Three corners of a 2000 mm high equipment cabinet need the same plain upright, 600 a year in all. It stands on a steel plinth rail 50 mm wide, whose top is 135 above the ground, and ends under a 3 mm cap that completes the height; a folded 3 mm liner is welded along its inner face and brings it at most 2 kN of downward load from rails and roof. Equipment inside needs 890 of the cabinet's 960 width, so post and liner together may take no more than 35 from each side, and the side panel begins 92 from the cabinet's corner.

Room across the cabinet decides the section, since the load is small. I take steel box section 90 × 30 × 3: with the 3 mm liner it uses 33 of the 35 allowed, and its 90 side stops 2 short of the panel.

Its steel area is about 670 mm², so 2 kN gives 3 MPa. Buckling about the thin direction, with pinned ends, would take about 61 kN (π² × 210 000 × 102 600 / 1862²). The closed section also resists twist, which an open folded channel of this size would not do well.

The post is sawn square to 1862, which is 2000 less the 135 below it and the 3 mm cap. It has no holes, because everything fastens to the liner. S235 welds readily to plinth and liner, and powder goes on after welding.

The part in OpenSCAD (millimetres):

```openscad
// Post. z = 0 is its foot, 135 above the ground, and the origin is the middle of its section.

$fn = 96;

HEIGHT = 2000;
PLINTH_Z = 70;
PLINTH_H = 65;
FRAME_T = 3;
BASE_Z = PLINTH_Z + PLINTH_H;
POST_L = 90;
POST_W = 30;
POST_H = HEIGHT - FRAME_T - BASE_Z;

module rounded_rect(l, w, r) {
    offset(r = r)
        square([l - 2 * r, w - 2 * r], center = true);
}

linear_extrude(height = POST_H)
    difference() {
        rounded_rect(POST_L, POST_W, 1.5 * FRAME_T);
        rounded_rect(POST_L - 2 * FRAME_T, POST_W - 2 * FRAME_T, FRAME_T / 2);
    }
```
